At a robot's wrist, a 2 mm vacuum tube and a 2 mm sensor lead come up side by side out of a hollow steel post. The hand turns about the post by up to 110° on every reach, and both lines twist and bend over its mouth. Design a lining that saves them from the metal.

From the post's top face: the bore is 7 mm, its mouth is rounded at 1.2 mm, and the post is 12 mm outside with a 0.6 mm chamfer. The hand has a recess 22 mm across whose roof is 3 mm above the post. The lines go on up through a slot 10 mm wide in this roof. A lock nut 18 mm across ends 1 mm below the top face. The lining stays still in the post.

Wafers lie close by, so it must not shed particles or need grease. 25 a year.

The lines rub on this part at every reach, so it should be smooth and slippery without grease. Acetal is both, and it turns cleanly from rod in one chucking.

Two 2 mm lines side by side need 4 mm. The bore is 5.4, which leaves them room to roll over each other as they twist. The upper edge of the bore is rounded at 1.2 mm, because that is where they bend. The lower edge is drawn sharp, and the twisting lines would scrape on it: a 0.5 mm round must be added to the drawing there before the part is made, and is cut by hand after parting off.

The shank is 7.06 mm for the 7 mm bore, a light press, so no glue gets near the lines. It is 5 long; the post's rounded mouth takes 1.2 of that and leaves 3.8 mm of grip. The wall is 0.83 mm. A flange 10 across stops it on the post's top, where it bears on 0.3 mm of flat outside the rounded mouth. At 1.5 mm thick it stays 1.5 mm below the turning roof.

The model, in FreeCAD:

```python
"""Wrist bush. Lines the mouth of the wrist post, in which the hand's tube and lead turn."""

import FreeCAD as App
import Part
from FreeCAD import Vector

POST_BORE = 7
MOUTH_RADIUS = 1.2
BUSH_TIGHT = 0.06
WRIST_BUSH, WRIST_BUSH_FLANGE = (5.4, 5), (10, 1.5)  # bore and length; the flange's diameter and thickness

inside, shank, flange, high = WRIST_BUSH[0] / 2, (POST_BORE + BUSH_TIGHT) / 2, WRIST_BUSH_FLANGE[0] / 2, WRIST_BUSH_FLANGE[1]

bush = Part.makeCylinder(shank, WRIST_BUSH[1], Vector(0, 0, -WRIST_BUSH[1]))
bush = bush.fuse(Part.makeCylinder(flange, high))
bush = bush.cut(Part.makeCylinder(inside, WRIST_BUSH[1] + high + 2, Vector(0, 0, -WRIST_BUSH[1] - 1))).removeSplitter()

mouth = [
    e for e in bush.Edges
    if isinstance(e.Curve, Part.Circle)
    and abs(e.Curve.Radius - inside) < 1e-4
    and abs(e.Curve.Center.z - high) < 1e-4
]
bush = bush.makeFillet(MOUTH_RADIUS, mouth)

result = bush
Part.show(result)
```
